Guide a cross slide at the front of a moving strip: that's this part's job. 150 a year, oiled by hand.

Datum: the strip's underside, at the cross slide's centreline; "rear" is toward the strip's tail.

- Cross slide: web 12.5 mm wide, 6.2 mm deep, just below datum. Lugs 62.8 mm apart straddle the head; stroke at least 20 mm.
- Strip above, from 4.4 mm rearward. Its row at 11.1 mm has 4-40 threads at ±12.7 mm and holes for 3.18 mm dowels at ±7.14 mm.
- Cap above the front, 4-40 threads at ±12.7 mm, 11.1 mm forward. All screws are 1/2 inch long, from below; strip and cap are 4.2 mm thick.
- Cross stops: a button (3.195 mm shank, 1 mm head) in each side, 9.2 mm down, 2.9 mm off centre, opposite ways. They take 580 N.
- Home stop: 1/4-20 screw pointing rearward, 11.6 mm down, set from the front.

The tool pulls 30 N sideways, 67 mm out. The host's plate is 21.2 mm down.

The head is 38.1 mm wide, which is also the guide's length. The tool's pull puts a couple of 30 x 67 / 38.1 = 53 N on its ends. With two 1 mm buttons it leaves 62.8 - 40.1 = 22.7 mm of stroke, enough to trim to 20.

The channel is 12.53 x 6.23 mm, 0.03 mm over the web each way. I mill the head from prehardened 42CrMo4 and grind the top seat and channel in one holding, because their difference in height sets the clearance under strip and cap. Reliefs 0.4 mm deep free the wheel at the channel's corners.

The home stop's thread passes below the channel with 1.8 mm of steel between. That asks for a height of 15.9 mm. The front of this hole is opened to 6.6 mm, so the stop screw and a locking screw behind it go in from there.

Counterbores 7 mm deep leave 8.9 mm under the heads, so the screws end inside strip and cap.

The model, in CadQuery:

```python
"""Head."""

import math
import cadquery as cq

INCH = 25.4
PLAY = 0.03  # running clearance of the ground guides and journals
MOUTH = 0.3  # chamfer at holes, shaft ends and edges
DRILL_POINT = 118
QUARTER_D = 6.35  # 1/4-20
CLEAR_4 = 3.2
CLEAR_QUARTER = 6.6
SINK_4_D = 4.9
SINK_DEPTH = 3.8
ROW_IN = 3 / 16 * INCH  # a row of fixing holes, from the face of its block
ROW_SCREW_Y, ROW_DOWEL_Y = INCH / 2, 9 / 32 * INCH
DOWEL_TIGHT = 3.165
RELIEF_W, RELIEF_DEPTH = 2.5, 0.4  # wheel relief at the foot of a ground wall
BUTTON_HOLE = INCH / 8
BUTTON_HOLE_DEPTH = 6.5
REAM_SHORT = 1  # a reamer stops this far above the drill's cone
BLOCK_H = INCH / 2
DOWEL_HOLE_DEPTH = 8
HEAD_L, HEAD_W, HEAD_H = 5 / 4 * INCH, 3 / 2 * INCH, 5 / 8 * INCH
HEAD_ROW = HEAD_L / 2 - ROW_IN
HEAD_SINK_DEPTH = SINK_DEPTH + HEAD_H - BLOCK_H  # leaves 8.9 mm under the heads of the 1/2 inch screws
HOME_DOWN = 11.6  # the home stop screw is set, and jammed by a second one, through the hole in the front face
HOME_CLEAR_L = 5 / 16 * INCH
BAR, WEB_T = 12.5, 6.2
CHANNEL_W, CHANNEL_DEPTH = BAR + PLAY, WEB_T + PLAY
OFFSET = 2.9  # the stop buttons sit this far off centre, opposite ways
LUG_SCREW_DOWN = BAR / 2 + OFFSET


def point_length(d):
    return d / 2 / math.tan(math.radians(DRILL_POINT / 2))


def pilot(d):
    """The drill that goes before a reamer."""
    return round(d - 0.2, 1)


def blind_seat(d, depth):
    """Cutter for a reamed blind hole, going down from the origin."""
    drill = pilot(d)
    return (
        cq.Workplane("XZ")
        .polyline(
            [
                (0, 0),
                (d / 2 + MOUTH, 0),
                (d / 2, -MOUTH),
                (d / 2, REAM_SHORT - depth),
                (drill / 2, REAM_SHORT - depth),
                (drill / 2, -depth),
                (0, -depth - point_length(drill)),
            ]
        )
        .close()
        .revolve(360, (0, 0), (0, 1))
        .val()
    )


dowel_seat = blind_seat(DOWEL_TIGHT, DOWEL_HOLE_DEPTH)
button_seat = blind_seat(BUTTON_HOLE, BUTTON_HOLE_DEPTH)

head = cq.Workplane("XY").rect(HEAD_L, HEAD_W).extrude(-HEAD_H).edges("|Z").chamfer(MOUTH)

# channel, with a relief at the foot of each wall
head = (
    head.copyWorkplane(cq.Workplane("XY"))
    .rect(CHANNEL_W, HEAD_W)
    .cutBlind(-CHANNEL_DEPTH)
    .copyWorkplane(cq.Workplane("XY", origin=(0, 0, -CHANNEL_DEPTH)))
    .rarray(CHANNEL_W - RELIEF_W, 1, 2, 1)
    .rect(RELIEF_W, HEAD_W)
    .cutBlind(-RELIEF_DEPTH)
    .edges("|Y")
    .edges(cq.selectors.BoxSelector((-BAR, -HEAD_W, -MOUTH), (BAR, HEAD_W, MOUTH)))
    .chamfer(MOUTH)
)

# fixing screws and dowels
head = (
    head.faces("<Z")
    .workplane(origin=(0, 0, 0))
    .rarray(2 * HEAD_ROW, 2 * ROW_SCREW_Y, 2, 2)
    .cboreHole(CLEAR_4, SINK_4_D, HEAD_SINK_DEPTH)
    .copyWorkplane(cq.Workplane("XY"))
    .pushPoints([(HEAD_ROW, -ROW_DOWEL_Y), (HEAD_ROW, ROW_DOWEL_Y)])
    .cutEach(lambda loc: dowel_seat.moved(loc), True)
)

# home stop
head = (
    head.faces("<X")
    .workplane(origin=(0, 0, -HOME_DOWN))
    .cboreHole(QUARTER_D, CLEAR_QUARTER, HOME_CLEAR_L)
    .faces("<X")
    .edges("%CIRCLE")
    .chamfer(MOUTH)
)

# stop buttons
for end, way in (("<Y", -1), (">Y", 1)):
    head = (
        head.faces(end)
        .workplane(origin=(way * OFFSET, 0, -PLAY - LUG_SCREW_DOWN))
        .cutEach(lambda loc: button_seat.moved(loc), True)
    )

result = head
```
